The fan of a household robot blows into a flat exhaust duct and out through a perforated wall. The duct's hard walls reflect the fan's whine; damp it without choking the flow.

- Duct inside: 35 mm high and 90 mm wide. Its depth from the front wall to the open rear side is about 19 mm at the left end.
- The fan's spout, 24 mm wide, enters through the front wall and begins 64 mm from that left end. Nothing may stand in front of it.
- Leave at least 20 mm of the height free for air.
- Warm, slightly dusty air; the part must not come loose in ten years.
- 100,000 a year.

Foam absorbs a fan's higher tones, and a plain block wastes almost no sheet, so it is die-cut: 60 × 14 × 10 mm.

It is glued under the duct's roof, in the stretch beside the spout. The air must turn and spread there on its way to the perforations, and it passes along the foam. The block ends 2 mm short of the spout, so the jet does not strike its edge and peel it off. To last ten years it must be open-celled polyether foam with an acrylic adhesive backing: moisture in the warm air slowly crumbles polyester foam, which would then drop off its glue.

At 10 mm thick it leaves 25 mm of the duct's height open. It keeps 2 mm from the front and end walls, so it drops in without rubbing. How many decibels it takes off has to be measured.

CAD program (CadQuery, mm):

```python
"""Silencer foam, its glued face up at z = 10.

x runs rearward and y to the right, both from the robot's middle.
EXHAUST_X and EXHAUST_Y are the outsides of the duct's front and end walls,
which are 2 thick; the fan's spout begins at y = FAN[1] - FAN_R.
"""

import cadquery as cq

FAN = (92, 64)
FAN_R = 38
EXHAUST_X = 131
EXHAUST_Y = (-40, 54)

x0, x1 = EXHAUST_X + 4, 149
y0, y1 = EXHAUST_Y[0] + 4, FAN[1] - FAN_R - 2

foam = (
    cq.Workplane("XY", origin=(x0, y0, 0))
    .box(x1 - x0, y1 - y0, 10, centered=False)
)

result = foam
```
